Where the wrist's cables climb a cast post on a robot's turret, about 200 mm of them lies open to knocks from fitters and loose bags. Please shield that stretch.

Use the post's middle plane, where the halves of its mould meet, and its flat edge face as datums. The post is 88 mm wide and its outer face lies 45 mm from the middle plane. The cable bundle, 22 mm thick, comes round the post's other edge at the foot of this stretch and climbs outward; at the top its centre is about 120 mm out from the middle plane and 46 mm in from the edge face. The edge face has 1.5 degrees of draft: as it runs outward, it leans toward the post's other edge. It has two M6 threads, 20 mm out from the middle plane, 190 mm apart in height.

The cables are laid and clamped first, and must be reachable again without being unplugged. The turret swings fast, so nothing may rattle. 150 a year.

The cables are already in place, so the cover has to come on from outside, which rules out a closed duct. I fold one sheet into a hook with three flats. The first, 140 mm deep, lies on the post's edge face and takes the two M6 screws. The second crosses over the cables. The third turns back 45 mm toward the post, which guards the far side and stiffens the free edge; it stops about 48 mm short of the post, where the cables come in.

The cover leans with the edge face's draft, so over the cables its inside stands about 137.5 mm from the middle plane. The bundle reaches about 131 at the top, so it has some 6.5 mm of air. The inner width of 91 mm spans the 88 mm post.

The cover is 230 mm long, 20 mm past each screw. It is laser-cut from 2.5 mm S235, stiff enough to hang from one edge without rattling, and bent twice. Tumbling takes off the sharp edges before powder coating.

CAD program (CadQuery, mm):

```python
"""Post cover: x runs square to the post's edge face, y outward along that face from the middle plane, z up from midway between the screws."""

import cadquery as cq

CLEARANCE = {3: 3.4, 4: 4.5, 5: 5.5, 6: 6.6, 8: 9, 10: 11, 12: 13.5, 16: 17.5, 20: 22}
POST_COVER = (92, 140, 230)
POST_COVER_LIP = 45
POST_COVER_SCREWS = (20, 95)
CABINET_SHEET = 2.5

thick = CABINET_SHEET
right = POST_COVER[0] + thick / 2
top = POST_COVER[1] + thick / 2
lip_end = POST_COVER[1] - POST_COVER_LIP

# a sheet bent with an inside radius of one thickness
plate = (
    cq.Workplane("XY")
    .polyline([
        (-thick, 0),
        (0, 0),
        (0, top - thick),
        (right - thick, top - thick),
        (right - thick, lip_end),
        (right, lip_end),
        (right, top),
        (-thick, top),
    ])
    .close()
    .extrude(POST_COVER[2] / 2, both=True)
    .edges("|Z and >>Y[-2]").fillet(thick)
    .edges("|Z and >Y").fillet(2 * thick)
)

holes = (
    cq.Workplane("YZ", origin=(-thick, 0, 0))
    .pushPoints([(POST_COVER_SCREWS[0], way * POST_COVER_SCREWS[1]) for way in (1, -1)])
    .circle(CLEARANCE[6] / 2)
    .extrude(thick)
)

result = plate.cut(holes)
```
